A small drawer is driven 134 mm by a brass pinion of module 1 with 20 teeth, a 20° pressure angle and a 6 mm face, and this part passes on its push of up to 26 N, indoors and without regular greasing. Taking the pitch line as x 0 and the pinion's axis with the drawer open as y 0, it hangs under a 3 mm steel tray by M3 screws at x 6.5, y −96, −48 and 0, in a gap 10 mm high above a fixed deck. A hex key must pass through it at x 5.5, y −15.5 to reach one of the motor's screws; 1,500 are made each year.

Acetal runs quietly on brass with little or no grease, and the load allows it. With a tooth form factor of 0.4, the root stress is 26 / (6 × 1 × 0.4) = 11 MPa. The bar is sawn to size and the teeth are milled across its edge, with a form cutter of the gap's profile.

There are 50 gaps, so the length is 50 × π = 157 mm. That is the 134 mm of travel plus 11 to 12 mm at each end, which keeps full teeth in mesh at both stops. Each gap is 0.15 mm wider than nominal, as backlash.

The body is 12 mm wide over the teeth. The countersinks, 6.8 mm across, then leave 1.85 mm to the tooth roots and 1.1 mm to the back edge. Sunk heads keep the underside flush above the deck. A 3.4 mm hole lets the key through to the motor's screw, so the mesh can be set with the rack in place.

The model, in CadQuery:

```python
"""Rack."""

from math import pi, radians, tan
import cadquery as cq

MODULE = 1
TEETH = 20
BACKLASH = 0.15
FACE = 6
PITCH_R = MODULE * TEETH / 2
RACK_W = 12
RACK_GAPS = range(-46, 4)
RACK_ENDS = [pi * MODULE * k for k in (RACK_GAPS[0] - 0.5, RACK_GAPS[-1] + 0.5)]
RACK_SCREWS = [(6.5, y) for y in (-96, -48, 0)]
NEMA_HOLES = [(x, y) for x in (15.5, -15.5) for y in (15.5, -15.5)]  # NEMA 17
RACK_KEY_HOLE = (NEMA_HOLES[1][0] - PITCH_R, NEMA_HOLES[1][1])

flank, gap = tan(radians(20)), pi * MODULE / 4 + BACKLASH / 2
teeth = [
    (x * MODULE, pi * MODULE * k + s * (gap - x * MODULE * flank))
    for k in RACK_GAPS
    for x, s in ((-1, -1), (1.25, -1), (1.25, 1), (-1, 1))
]
profile = [
    (-MODULE, RACK_ENDS[0]),
    *teeth,
    (-MODULE, RACK_ENDS[1]),
    (RACK_W - MODULE, RACK_ENDS[1]),
    (RACK_W - MODULE, RACK_ENDS[0]),
]

rack = (
    cq.Workplane("XY")
    .polyline(profile)
    .close()
    .extrude(FACE)
    # screws, countersunk from below; the YX plane looks down and takes (y, x)
    .copyWorkplane(cq.Workplane("YX"))
    .pushPoints([(y, x) for x, y in RACK_SCREWS])
    .cskHole(3.4, 6.8, 90)
    .copyWorkplane(cq.Workplane("XY", origin=(0, 0, FACE)))
    .pushPoints([RACK_KEY_HOLE])
    .hole(3.4)
)

result = rack
```
